The top of a mobile robot has a service hatch, 257 x 357 mm with 2 mm corner radii, and this part closes it flush. Two steel ledges support it 3 mm below the deck's surface, along the long sides, each reaching inward to 82 mm from the middle. With y from the hatch's rear edge, the ledges have M3 threads 119.5 mm to either side at y = 13 and 290, and M6 threads 96.5 mm to either side at y = 37 and 159, for the customer's equipment on top. That equipment sits flat on the deck and loads it with up to 600 N. One person lifts the part out for service, by a finger notch in the deck, 34 mm wide, that reaches 11 mm back from the middle of the hatch's rear edge. Indoors, in sight, 300 a year.

A flat plate fills the 3 mm between ledge and surface. In 5052 aluminium it weighs 0.74 kg; in steel it would be 2.2 kg, for a part that is lifted out by hand.

Between the ledges it spans 164 mm. With 600 N along the middle, the moment is 24.6 N m, the stress 45 MPa and the sag about 1 mm. The equipment's own M6 screws go through 6.6 mm holes into the ledges, so its fixing points don't bend the plate.

It is laser-cut to 255 x 355 mm, which leaves a 1 mm gap all round for paint and cutting error. The four M3 holes are countersunk, so that nothing stands in the way of flat equipment. The outline is broken by 0.3 mm, and the panel is powder-coated to match the deck.

The part in CadQuery (millimetres):

```python
"""Deck panel. x = 0 is its middle, y = 0 lies 235 mm in front of the hatch's rear edge, and z = 0 is the top face."""

import cadquery as cq

PLATE = 3.04
CLEAR = {2.5: 2.9, 3: 3.4, 4: 4.5, 5: 5.5, 6: 6.6}  # clearance holes
EDGE_BREAK = 0.3  # outer sheets too large to tumble are brushed in the flat
HATCH_X, HATCH_REAR, HATCH_FRONT, HATCH_GAP = 128.5, -235, 122, 1
PANEL_SCREWS = [(s * 119.5, y) for s in (1, -1) for y in (-222, 55)]
MODULE_HOLES = [(s * 96.5, y) for s in (1, -1) for y in (-198, -76)]

SINK_D = 6.8  # ISO 10642 M3

panel = (
    cq.Workplane("XY")
    .moveTo(0, (HATCH_REAR + HATCH_FRONT) / 2)
    .rect(2 * (HATCH_X - HATCH_GAP), HATCH_FRONT - HATCH_REAR - 2 * HATCH_GAP)
    .extrude(-PLATE)
    .edges("|Z")
    .fillet(2)
    .faces("<Z or >Z")
    .edges()
    .chamfer(EDGE_BREAK)
)
panel = (
    panel.faces(">Z")
    .workplane(origin=(0, 0, 0))
    .pushPoints(MODULE_HOLES)
    .hole(CLEAR[6])
)
panel = (
    panel.faces(">Z")
    .workplane(origin=(0, 0, 0))
    .pushPoints(PANEL_SCREWS)
    .cskHole(CLEAR[3], SINK_D, 90)
)

result = panel
```
